**Purpose:** spans the open drum of a honey extractor and carries its drive, lid hinges and controller. It is lifted off by hand with all of them.

**Interfaces** (x along the beam, y across, from the drum's axis)
- Drum rim: outer radius 305.4 mm; the beam rests on it.
- Upright M8 eye bolts at x = ±293.3, with hand knobs on top.
- Bearing boss, 38.1 mm, through the middle.
- Drive: 4.2 mm screws from below at x = -40 and 120, y = ±18.
- Two hinge blocks: 4.2 mm screws at x = ±197 ± 12.5, y = ±16.
- Controller: M8 at x = -157 and -87.
- Blanking plug: snaps into a 9 mm hole at x = 251.
- Lids lie on either side, their edges at y = ±33.

**Load:** 150 N down on the motor, at x = 104.

**Surroundings:** damp, splashes of honey. 1,500 a year.

The lids leave 66 mm, so the beam is 60 mm wide. It is 620 mm long, enough to cover the rim on both sides.

A flat strip would be limp, so I fold S355 sheet, 2 mm thick, into a channel 12 mm deep, open downward. The flat top takes every screwed part, and the flanges stand on the rim. With 150 N at the motor on a span of about 600 mm, the moment is 150 × 196 × 404 / 600 = 19.8 Nm. On a section modulus of 153 mm³ that gives about 130 MPa, against a yield of 355. At the middle the 38.5 mm hole takes much of the web, but the moment is lower there and the stress is about 110.

Holes are 9 mm for M8 and 4.5 mm for the screws, all clear of the bends so that they stay round. One more 9 mm hole lies at x = 251; the blanking plug closes it, as it is over the open drum. The beam is laser cut, folded on a brake and powder coated black.

CAD program (CadQuery, mm):

```python
"""Beam."""

from math import sqrt
import cadquery as cq

DRUM_R = 300
SHELL_T = 0.6
INNER_R = DRUM_R - SHELL_T
EYE_W = 9
PAD_T = 1.5
EYE_X = sqrt((INNER_R - PAD_T)**2 - 9**2) - EYE_W / 2
M8_CLEAR = 9
BEAM_L, BEAM_W, BEAM_H, BEAM_T, BEAM_BEND, PLUG_X = 620, 60, 12, 2, 3, 251
HOUSING_FEET = [(x, y) for x in (-40, 120) for y in (-18, 18)]
BOSS_D = 38
HINGE_X = 197
HINGE_SCREWS = [(x, y) for x in (-12.5, 12.5) for y in (-16, 16)]
CLEAR = 4.5
BRACKET_X = -122
BRACKET_BOLTS = (-35, 35)


def channel_body(w, h, bend):
    """A bar along x which stands on z = -BEAM_H, with its two upper long edges rounded."""
    return (
        cq.Workplane("XY", origin=(0, 0, -BEAM_H))
        .box(BEAM_L, w, h, centered=(True, True, False))
        .edges("|X and >Z")
        .fillet(bend)
    )


BEAM_HOLES = [
    (BOSS_D + 0.5, [(0, 0)]),
    (M8_CLEAR, [(-EYE_X, 0), (EYE_X, 0), (PLUG_X, 0), *[(BRACKET_X + x, 0) for x in BRACKET_BOLTS]]),
    (CLEAR, [*HOUSING_FEET, *[(s * HINGE_X + x, y) for s in (-1, 1) for x, y in HINGE_SCREWS]]),
]

result = channel_body(BEAM_W, BEAM_H, BEAM_BEND + BEAM_T).cut(
    channel_body(BEAM_W - 2 * BEAM_T, BEAM_H - BEAM_T, BEAM_BEND)
)
for d, places in BEAM_HOLES:
    result = result.cut(cq.Workplane("XY").pushPoints(places).circle(d / 2).extrude(-BEAM_T))
```
